- Joins a robot's elbow reducer to its forearm, and houses the wrist drives' gears in grease.
- Origin on the elbow axis: X forward, Y left along that axis, Z up.
- Reducer, from the left: flange seat at Y 170, body 284 mm across to Y 130, then 253 mm to Y 98.5, 24 M12 on a 304 circle.
- Elbow motor, from the right: face at Y 66, 176 square, pilot 114.3, four M12 on 200.
- Forearm, axis at Z 215: face at X 142, pilot 120, 12 M10 on 204.
- A plate with three motors, 130 square, closes the gears' room at X 35.
- Gears: 160 mm wheels on the forearm axis, X 62 to 104; 56 mm pinions at Y ±68, Z 293; a smaller pair, X 40 to 58, reaches 82 mm from the forearm axis. Shaft bearing: 80 mm outside, from X 114.
- Peak torque about Y: 12,250 N m.
- The arm's stop sweeps radii 165 to 200 from Y 181. It meets two bars on this part, each on three M12, 30 mm apart, at Y 158: their middles lie at radius 183, 1° forward of straight down and 11° below straight ahead.
- Cable bracket: two M8 at X 122, Y ±60, Z 376.
- 300 a year.

Two round seats at right angles have to become one stiff piece that the robot then carries about. A356 at T6 keeps it light, and sand casting with cores suits 300 a year.

A ring of 380 mm takes the reducer and motor. A deep cheek joins it to the gear case and runs on behind the case as a gusset beside the wrist motors, with a 15 mm fillet at its root. I estimate under 80 MPa there at peak torque, still to be tested. A cored pocket lightens the cheek's middle.

The mould parts across the elbow axis at Y 110, with 1.5° of draft both ways on the ring and cheek, and 1.3° on the gear case's top and bottom. The case's front and rear faces have no draft, so cores must form them. Machined seats get 3 mm of stock.

The gear room is 178 mm across, 9 mm clear of the wheels, with 68 mm pockets for the pinions. At the reducer each M12 screw sees 12,250 / 0.152 / 24 = 3.4 kN of shear, which friction under its preload takes. No face passes Y 170, so the arm's stop clears by 11 mm.

The elbow motor's four M12 holes have 21 mm of thread, for screws that enter 20 mm, in a hole 24 mm deep. That leaves 2.9 mm between the drill's 3 mm point and the reducer's grease room, and takes a bottoming tap. With 23 mm of thread and the usual three pitches under it, the hole would end 1.75 mm short of the room, and the point would break through and let grease out along the screws.

CAD program (FreeCAD, mm):

```python
"""Elbow housing."""

import math
import FreeCAD as App
import Part
from FreeCAD import Vector

FOREARM_RISE = 215  # J3 to the forearm's axis
STOCK = 3  # machining stock on castings
DRAFT = 1.5
LEAD_IN = 0.5
RAMP = (1.2, 2.1)  # the 30 degree lead-in that an O-ring passes: its width and depth
SNUG = 0.015
PITCH = {8: 1.25, 10: 1.5, 12: 1.75}
TAP_DRILL = {8: 6.8, 10: 8.5, 12: 10.2}
BEARINGS = {"6911": (55, 80, 13)}
FLANGE_DOWEL = 6


def ring(pcd, count, first=0.0, centre=(0, 0)):
    return polar(pcd, [first + 360 * k / count for k in range(count)], centre)


def polar(pcd, angles, centre=(0, 0)):
    return [(centre[0] + pcd / 2 * math.cos(math.radians(a)), centre[1] + pcd / 2 * math.sin(math.radians(a))) for a in angles]


def pair(*points):
    """The points and their mirror images across the second coordinate's axis."""
    return [(side * a, b) for a, b in points for side in (1, -1)]


def tangent(radius, angle):
    """The screws of a stop bar that lies across that radius."""
    c, s = math.cos(math.radians(angle)), math.sin(math.radians(angle))
    return [(radius * c - along * s, radius * s + along * c) for along in STOP_BAR_SCREWS]


def moved(points, centre):
    return [(centre[0] + a, centre[1] + b) for a, b in points]


def box_corners(x0, x1, y0, y1, r=0):
    return ((x0, y0, r), (x1, y0, r), (x1, y1, r), (x0, y1, r))


MOTOR_SQUARE, MOTOR_PILOT, MOTOR_PCD = 176, 114.3, 200
REDUCER_BODY, REDUCER_FLANGE_END, REDUCER_CARRIER = 284, 66, 253
REDUCER_CASE_SCREWS = ring(304, 24, 7.5)
STOP_BAR_SCREWS = (-30, 0, 30)
J3_STOPS = ((183, 271), (183, 349))
ZERO_PIN = 10
J3_ZERO = polar(352, (45, 135))
FOREARM_DOWEL = (0, -102)
J3_FACE = 236
AXIS = (0, FOREARM_RISE)
J3_MOTOR_Y, J3_SEAT, RING_D, ELBOW_PARTING = 66, J3_FACE - REDUCER_FLANGE_END, 380, 110
RING_BACK, RING_FACE, CHEEK_FACE, RING_FLOOR, RING_STEP = 83, J3_SEAT - 12, J3_SEAT - 4, 96, 124
RING_HOLES, RING_STOP_HOLES = polar(348, (-45, 175, 205, 235)), [tangent(*stop) for stop in J3_STOPS]
J3_GREASE_AT, CASE_GREASE_AT, CASE_TOP = polar(224, (-90, 0)), (75, -68), 358
CASE_DRAIN_AT, CASE_RIGHT = (75, 293), -135
CASE_BACK = 35
CASE_FRONT = 142
CASE_SHOULDER = 126
CASE_FLOOR = 108
WRIST_MODULE, WHEEL_TEETH, PINION_TEETH = 2, 78, 26
PINION_RADIUS = WRIST_MODULE * (WHEEL_TEETH + PINION_TEETH) / 2
J4_MOTOR_AT, J5_MOTOR_AT = polar(2 * PINION_RADIUS, (49, 131), AXIS)
CASE_CIRCLES = ((-44, 120, 24), (44, 118, 24), (*AXIS, 114), (104, 250, 32), (110, 337, 26), (-110, 332, 26), (-104, 250, 32), (*AXIS, 114))
ELBOW_CHEEK = ((0, 0, RING_D / 2), (130, 326, 10), (50, 326, 10), (12, 298, -28))
CHEEK_PROFILE = ((0, -210, 0), (RING_FACE, -210, 0), (RING_FACE, 30, -60), (CHEEK_FACE + 1, 70, 60), (CHEEK_FACE + 1, 276, 60), (130, 340, 0), (0, 340, 0))
CHEEK_POCKET, CHEEK_POCKET_FLOOR = ((76, 182, 22), (118, 146, 14), (96, 262, 16), (78, 262, 16)), ELBOW_PARTING + 2  # cores out its middle, where it is least stressed
CHEEK_ROOT = ((30, 94, 6), (J3_MOTOR_Y + 2, 93, -5), (J3_MOTOR_Y + 2, 80, 8), (RING_BACK + 8, 50, 0), (RING_BACK + 8, 290, 0), (30, 290, 6))  # fills the angle between case and ring
MOTOR_ROOM, GUSSET_FILLET, CASE_PAD = 8, 15, 2  # how far the cheek is hollowed round the case's rear face, with what fillet, and how far that face is milled round
PLATE_SCREWS = pair((99, 190), (68, 343), (22, 115), (118, 294))  # those under the motors lie inside their O-rings
PLATE_DOWELS = [(0, 326), (-72, 141)]  # the first, between the J4 and J5 pinions, is round, and the second relieved
CASE_EARS, EAR_FACE = pair((60, 376)), 122
EAR = ((130, 97.5, 390.5), (ELBOW_PARTING, 97, 391), (-75, 101, 387))  # a flange across the case carries the bracket: y, its rear face and its top
J4_BEARING_X = 114
FOREARM_SCREWS = ring(204, 12, 15)
FOREARM_PILOT = 120
WAYS = {"+X": Vector(1, 0, 0), "-X": Vector(-1, 0, 0), "+Y": Vector(0, 1, 0), "-Y": Vector(0, -1, 0), "+Z": Vector(0, 0, 1), "-Z": Vector(0, 0, -1)}


def seat(way, level, point=(0, 0)):
    """A place whose Z points that way, at that level of the axis; point gives the other two coordinates."""
    x_dir, z_dir = WAYS["+Y" if way[1] == "X" else "+X"], WAYS[way]
    return App.Placement(across(way[1], level, point), App.Rotation(x_dir, z_dir.cross(x_dir), z_dir, "ZXY"))


def across(axis, level, point):
    """The point at that level of an axis, given in the other two coordinates."""
    k = "XYZ".index(axis)
    return Vector(*point[:k], level, *point[k:])


def circles_of(corners):
    """The circles that round the corners (x, y, radius) of an anticlockwise polygon; hollow corners get a negative radius."""
    circles = []
    for before, (x, y, r), after in zip(corners[-1:] + corners[:-1], corners, corners[1:] + corners[:1]):
        a, b = (Vector(p[0] - x, p[1] - y, 0).normalize() for p in (before, after))
        centre = Vector(x, y, 0) + (a + b).normalize() * (abs(r) / math.sin(a.getAngle(b) / 2))
        circles.append((centre.x, centre.y, math.copysign(r, b.cross(a).z)))
    return tuple(circles)


def belt(circles, axis, level, inset=0.0):
    """The wire of a belt that runs anticlockwise round the circles (x, y, radius), square to an axis."""
    circles = [(x, y, r - inset) for x, y, r in circles]
    following = circles[1:] + circles[:1]

    def rim(circle, angle):
        x, y, r = circle
        return across(axis, level, (x + r * math.cos(angle), y + r * math.sin(angle)))

    outs = []
    for (xa, ya, ra), (xb, yb, rb) in zip(circles, following):
        outs.append(math.atan2(yb - ya, xb - xa) - math.acos((ra - rb) / math.hypot(xb - xa, yb - ya)))
    edges = []
    for circle, after, before, out in zip(circles, following, outs[-1:] + outs[:-1], outs):
        start, end = rim(circle, before), rim(circle, out)
        if (end - start).Length > 1e-6:
            turn = (out - before) % (2 * math.pi)
            if circle[2] < 0:
                turn -= 2 * math.pi
            edges.append(Part.Arc(start, rim(circle, before + turn / 2), end).toShape())
        edges.append(Part.LineSegment(end, rim(after, out)).toShape())
    return Part.Wire(edges)


def prism(circles, axis, start, end, draft=0.0, edge=0.0):
    """A belt outline carried along an axis, leaning in by the draft toward its end, with rounded edges at the end."""
    along = WAYS["+" + axis]
    if draft:
        inset = abs(end - start) * math.tan(math.radians(draft))
        solid = Part.makeLoft([belt(circles, axis, start), belt(circles, axis, end, inset)], True, True)
    else:
        solid = Part.Face(belt(circles, axis, start)).extrude(along * (end - start))
    if edge:
        solid = solid.makeFillet(edge, [e for e in solid.Edges if abs(e.CenterOfMass.dot(along) - end) < 1e-4])
    return solid


def block(corners, *where, **how):
    return prism(circles_of(corners), *where, **how)


def boss(axis, point, d, start, end, draft=0.0, edge=0.0):
    """A round boss along an axis, d across at its start."""
    height = abs(end - start)
    top = d / 2 - height * math.tan(math.radians(draft))
    solid = revolved(((0, 0, 0), (d / 2, 0, 0), (top, height, edge), (0, height, 0)))
    return solid.transformed(seat("+-"[end < start] + axis, start, point).toMatrix())


def revolved(section):
    """A solid about Z from its half section: corners (r, z) or (r, z, radius), anticlockwise."""
    profile = belt(circles_of([(*p, 0)[:3] for p in section]), "Y", 0)
    return Part.Face(profile).revolve(Vector(0, 0, 0), Vector(0, 0, 1), 360)


def placed(tool, way, level, points):
    """Copies of a tool that enters at level from the side that way points to."""
    return [tool.transformed(seat(way, level, point).toMatrix()) for point in points]


def faced(way, level, points, d):
    return placed(Part.makeCylinder(d / 2, STOCK + 1), way, level, points)


def planed(way, level, centre, size):
    """A square face."""
    return placed(Part.makeBox(size, size, STOCK + 1, Vector(-size / 2, -size / 2, 0)), way, level, [centre])


def bored(way, level, point, d, depth, lead=(LEAD_IN, LEAD_IN)):
    r = d / 2
    return placed(revolved(((0, -depth), (r, -depth), (r, -lead[1]), (r + lead[0], 0), (0, 0))), way, level, [point])


def stepped(r, depth, core, floor):
    """A hole with a narrower core below its depth."""
    return revolved(((0, floor), (core, floor), (core, -depth), (r, -depth), (r, 0), (0, 0)))


def reamed(way, level, points, d, depth):
    return placed(stepped(d / 2, depth, d / 2 - 0.1, -depth - 1), way, level, points)


def tapped(way, level, points, m, depth, beyond=0):
    """beyond: how far the drill goes on under a thread."""
    past = beyond or 3 * PITCH[m]
    return placed(stepped(m / 2, depth, TAP_DRILL[m] / 2, -depth - past), way, level, points)


def gallery(way, level, point, m, length):
    """A grease hole, tapped at its mouth for a plug."""
    return tapped(way, level, [point], m, 1.6 * m, beyond=length - 1.6 * m)


def stop_pad(screws, start, end):
    """A cast pad under a stop bar's screws."""
    return prism([(*p, 18) for p in screws[::2]], "Y", start, end, 3, edge=2)


GEAR_ROOM_D, PINION_ROOM_D = 178, 68
ELBOW_CUTS = [
    faced("+Y", J3_SEAT, [(0, 0)], 338), bored("+Y", J3_SEAT, (0, 0), REDUCER_BODY, 42, lead=RAMP), tapped("+Y", J3_SEAT, REDUCER_CASE_SCREWS, 12, 33),
    reamed("+Y", CHEEK_FACE, J3_ZERO[1:], ZERO_PIN, 15),
    planed("-Y", J3_MOTOR_Y, (0, 0), MOTOR_SQUARE + 2), bored("-Y", J3_MOTOR_Y, (0, 0), MOTOR_PILOT, RING_FLOOR - J3_MOTOR_Y + 1),
    tapped("-Y", J3_MOTOR_Y, ring(MOTOR_PCD, 4, 45), 12, 21, beyond=3),  # for a bottoming tap: the drill's point must stay out of the grease room
    faced("+X", CASE_FRONT, [AXIS], 232), bored("+X", CASE_FRONT, AXIS, FOREARM_PILOT, 6), bored("+X", CASE_FRONT - 6, AXIS, BEARINGS["6911"][1] - SNUG, CASE_FRONT - 6 - J4_BEARING_X),
    tapped("+X", CASE_FRONT, moved(FOREARM_SCREWS, AXIS), 10, 25), reamed("+X", CASE_FRONT, moved([FOREARM_DOWEL], AXIS), FLANGE_DOWEL, 9),
    tapped("-X", CASE_BACK, PLATE_SCREWS, 8, 20), reamed("-X", CASE_BACK, PLATE_DOWELS, 8, 12)]
ELBOW_JIG_CUTS = [tapped("+Y", RING_FACE, RING_HOLES, 10, RING_FACE - RING_BACK + 3), *(tapped("+Y", RING_FACE, holes, 12, 27) for holes in RING_STOP_HOLES), tapped("+X", EAR_FACE, CASE_EARS, 8, 28),
                  tapped("-Y", RING_BACK, J3_GREASE_AT, 10, RING_FLOOR - RING_BACK + 3), tapped("+Z", CASE_TOP + 2, [CASE_GREASE_AT], 10, 37), gallery("-Y", CASE_RIGHT - 1, CASE_DRAIN_AT, 10, 38)]


def case_outline(margin):
    return tuple((y, z, r + margin) for y, z, r in CASE_CIRCLES)


def elbow_skin():
    """The ring and cheek are drafted both ways from a parting across the elbow axis; the case's front and rear faces have no draft, and need cores."""
    pad = MOTOR_SQUARE / 2
    front, back = [prism(ELBOW_CHEEK, "Y", ELBOW_PARTING, end, DRAFT, edge=edge) for end, edge in ((CHEEK_FACE, 3), (RING_BACK, 6))]
    skin = front.fuse(back).removeSplitter()
    skin = skin.common(block(CHEEK_PROFILE, "X", -RING_D, RING_D))
    skin = skin.fuse(boss("Y", (0, 0), 332, RING_FACE - 1, J3_SEAT + STOCK, 4)).removeSplitter()
    skin = skin.fuse(block(box_corners(-pad, pad, -pad, pad, 14), "Y", RING_BACK + 2, J3_MOTOR_Y - STOCK, 4)).removeSplitter()
    skin = skin.fuse([stop_pad(holes, ELBOW_PARTING, end) for holes in RING_STOP_HOLES for end in (RING_FACE, ELBOW_PARTING - 12)]).removeSplitter()
    skin = skin.fuse(block(CHEEK_ROOT, "X", CASE_BACK + STOCK - 1, CASE_FRONT - STOCK - 1)).removeSplitter()
    skin = skin.cut(prism(case_outline(MOTOR_ROOM), "X", -RING_D, CASE_BACK + STOCK, edge=GUSSET_FILLET))
    skin = skin.cut(boss("X", AXIS, 248, RING_D, CASE_FRONT - STOCK, edge=7))
    skin = skin.fuse(prism(CASE_CIRCLES, "X", CASE_BACK - STOCK, CASE_SHOULDER, edge=10)).removeSplitter()
    skin = skin.cut(prism(CHEEK_POCKET, "Y", CHEEK_FACE + 1, CHEEK_POCKET_FLOOR, 3, edge=10))
    skin = skin.fuse(boss("X", AXIS, 226, CASE_SHOULDER - 14, CASE_FRONT + STOCK, 1)).removeSplitter()
    ear = Part.makeLoft([belt(circles_of(box_corners(x, EAR_FACE, CASE_TOP - 14, top, 3)), "Y", y) for y, x, top in EAR], True, True)
    return skin.fuse(ear).removeSplitter()


def elbow_casting():
    return elbow_skin().cut(ring_room()).cut(elbow_room())


def ring_room():
    pilot, case, carrier = MOTOR_PILOT / 2 - STOCK, REDUCER_BODY / 2 - STOCK, REDUCER_CARRIER / 2 + 3.5
    room = revolved(((0, J3_MOTOR_Y - 10), (pilot, J3_MOTOR_Y - 10), (pilot, RING_FLOOR), (carrier, RING_FLOOR, 3), (carrier, RING_STEP), (case, RING_STEP, 4), (case, J3_SEAT + 10), (0, J3_SEAT + 10)))
    return room.transformed(seat("+Y", 0).toMatrix())


def elbow_room():
    room = boss("X", AXIS, GEAR_ROOM_D, CASE_BACK - 20, CASE_FLOOR, edge=8)
    room = room.fuse([boss("X", p, PINION_ROOM_D, CASE_BACK - 20, CASE_FLOOR, edge=8) for p in (J4_MOTOR_AT, J5_MOTOR_AT)]).removeSplitter()
    return room.fuse(boss("X", AXIS, 66, CASE_FLOOR - 10, CASE_FRONT + 20)).removeSplitter()


part = elbow_casting()
part = part.cut(prism(case_outline(CASE_PAD), "X", CASE_BACK - STOCK - 1, CASE_BACK))
for tools in ELBOW_CUTS + ELBOW_JIG_CUTS:
    part = part.cut(tools)

result = part.removeSplitter()
Part.show(result)
```
